An optical encoder at the back of a servo motor needs a mount that holds lamps, code disc and circuit board in line. Heights count from the seat on the motor, angles from +x.

The seat is a 65 mm recess, 2 mm deep, with M3 threads on a 20 mm radius at 45, 135 and 270°. A hub turns in the middle: 16 mm across, widening to 24 mm from 10 mm up. It carries a 46 mm glass disc between 12 and 13 mm. Under the hub, the shaft's 24 mm neck reaches 1 mm above the seat.

Two lamps shine up through tracks of 19 mm radius, at 0 and 180°. Each is a can of 4.7 mm, 6 mm high, with a 5.4 mm rim; its leads leave below and run outward, then up to the board. The board's underside lies at 14.8 mm. It takes M3 screws at 90, 210 and 330° and 2.5 mm dowels at 60 and 240°, all on a 28 mm radius.

The cover leaves 73 mm across. It runs warm, with vibration. 6,000 a year.

Posts, lamp seats and a rim in one stiff piece suggest a die casting; A380 then needs machining only where position counts.

The rim is turned to fit the 65 mm recess, on a 3 mm floor. A 29 mm bore clears the hub and, by 2.5 mm all round, the shaft's neck. Three 6.5 mm posts for the screws are milled to 14.8 mm, which sets the board's height over the disc. Two thinner posts are reamed for the dowels, which set the receivers over the tracks, so the screws only clamp.

A ring wall, about 2 mm thick, joins the posts up to a height of 12 mm and stiffens them against vibration. It ends level with the disc's underside, and its radius of about 24 mm lies outside the disc's edge.

Each lamp's rim rests at 4.5 mm in a bored boss, so the can ends 1.5 mm under the glass. A 3.6 mm wide trench below it lets the leads out through the ring wall. The mounting holes repeat the uneven spacing, so the base fits one way.

The part in CadQuery (millimetres):

```python
"""Encoder base."""

import math
import cadquery as cq

DIE_STOCK = 0.5
DIE_BLEND = 0.8
SNUG = 0.005
LEAD_IN = 0.5
BASE_R, BASE_T, BASE_BORE_R, BASE_SCREW_R = 32.5, 3, 14.5, 20
BASE_ANGLES = (45, 135, 270)  # uneven, so that the base fits one way
POST_R, POST_D, POST_H, POST_ANGLE = 28, 6.5, 14.8, 90
DOWEL_D = 2.5
DOWEL_L = 8
DOWEL_OUT = 2.5
DOWEL_ANGLE = 60
DOWEL_POST_D = 5
SHROUD = (24.3, 26.3, 12)  # inner radius, outer radius, height
DOWEL_SEAT, DOWEL_DRILL, DOWEL_DEPTH = DOWEL_D - 0.02, DOWEL_D - 0.2, DOWEL_L - DOWEL_OUT
TRACK_R = 19
HEADS = (-1, 1)  # two read heads face each other: their mean is free of the disc's run-out and the bearing's play
LAMP_RIM_D = 5.4
LAMP_TRENCH, LAMP_SEAT, LAMP_BOSS_H = 1.5, 4.5, 4
CLEAR = {3: 3.4, 4: 4.5}
PITCH = {3: 0.5, 4: 0.7, 10: 1.5}
THREAD = dict(pedestal=6.3, earth=6.4, keeper=12, cover=9, post=7.5, stub=12)  # tapped depths


def polar(radius, angle):
    return radius * math.cos(math.radians(angle)), radius * math.sin(math.radians(angle))


def circle_of(radius, count, start=0):
    return [polar(radius, start + 360 * k / count) for k in range(count)]


def lean(height, angle):
    return height * math.tan(math.radians(angle))


BASE_SCREWS = [polar(BASE_SCREW_R, angle) for angle in BASE_ANGLES]
POSTS = circle_of(POST_R, 3, POST_ANGLE)
DOWELS = circle_of(POST_R, 2, DOWEL_ANGLE)


def turned(*points):
    """A closed outline of (radius, z), revolved about z."""
    return cq.Workplane("XZ").polyline(points).close().revolve(360, (0, 0, 0), (0, 1, 0))


def placed(solid, places, z):
    """Copies of a solid at the given places, raised to z."""
    return cq.Workplane("XY", origin=(0, 0, z)).pushPoints(places).eachpoint(lambda loc: solid.moved(loc), True)


def tapped_hole(d, depth):
    """A blind tapped hole, from z = 0 down: the thread, and the core hole beyond it."""
    core, deep = (d - PITCH[d]) / 2, depth + 2 * PITCH[d]
    return turned((0, 0), (d / 2, 0), (d / 2, -depth), (core, -depth), (core, -deep), (0, -deep - lean(core, 20)))


BASE_RIM = [(BASE_R - SNUG - LEAD_IN, 0), (BASE_R - SNUG, LEAD_IN), (BASE_R - SNUG, BASE_T)]


def base_casting():
    inner, outer, high = SHROUD
    casting = (
        turned((BASE_BORE_R, 0), *BASE_RIM, (outer + 0.35, BASE_T), (outer - 0.1, high),
               (inner + 0.2, high), (inner - 0.4, BASE_T), (BASE_BORE_R, BASE_T))
        .edges("%CIRCLE")
        .filter(lambda e: abs(e.Center().z - BASE_T) < 0.01 and inner - 1 < e.radius() < outer + 1)
        .fillet(DIE_BLEND)
    )
    # The posts are cast DIE_STOCK too high and faced off at POST_H
    faced = 0.4 * DIE_STOCK / (POST_H + DIE_STOCK - BASE_T)
    for places, d in ((POSTS, POST_D), (DOWELS, DOWEL_POST_D)):
        post = cq.Solid.makeCone(d / 2 + 0.4, d / 2 + faced, POST_H - BASE_T)
        casting = casting.union(placed(post, places, BASE_T))
    boss = cq.Solid.makeCone(4.8, 4.5, LAMP_BOSS_H)
    casting = casting.union(placed(boss, [(side * (TRACK_R + 0.5), 0) for side in HEADS], BASE_T))
    # The ways out for the lamps' leads
    flare = 2 * lean(high, 4)
    trench = (
        cq.Workplane("XY")
        .rect(11.5, 3.6)
        .workplane(offset=high)
        .rect(11.5 + flare, 3.6 + flare)
        .loft()
    )
    return casting.cut(placed(trench.val(), [(side * (TRACK_R - 1.5 + 11.5 / 2), 0) for side in HEADS], LAMP_TRENCH))


base = (
    base_casting()
    .copyWorkplane(cq.Workplane("XY", origin=(0, 0, POST_H)))
    .pushPoints(BASE_SCREWS)
    .hole(CLEAR[3])
    .pushPoints(DOWELS)
    .hole(DOWEL_SEAT, DOWEL_DEPTH)
    .pushPoints(DOWELS)
    .hole(DOWEL_DRILL, DOWEL_DEPTH + 0.6)
)
base = base.cut(placed(tapped_hole(3, THREAD["post"]).val(), POSTS, POST_H))
base = base.cut(
    cq.Workplane("XY", origin=(0, 0, LAMP_SEAT))
    .pushPoints([(side * TRACK_R, 0) for side in HEADS])
    .circle(LAMP_RIM_D / 2 + 0.05)
    .extrude(10)
)

result = base
```
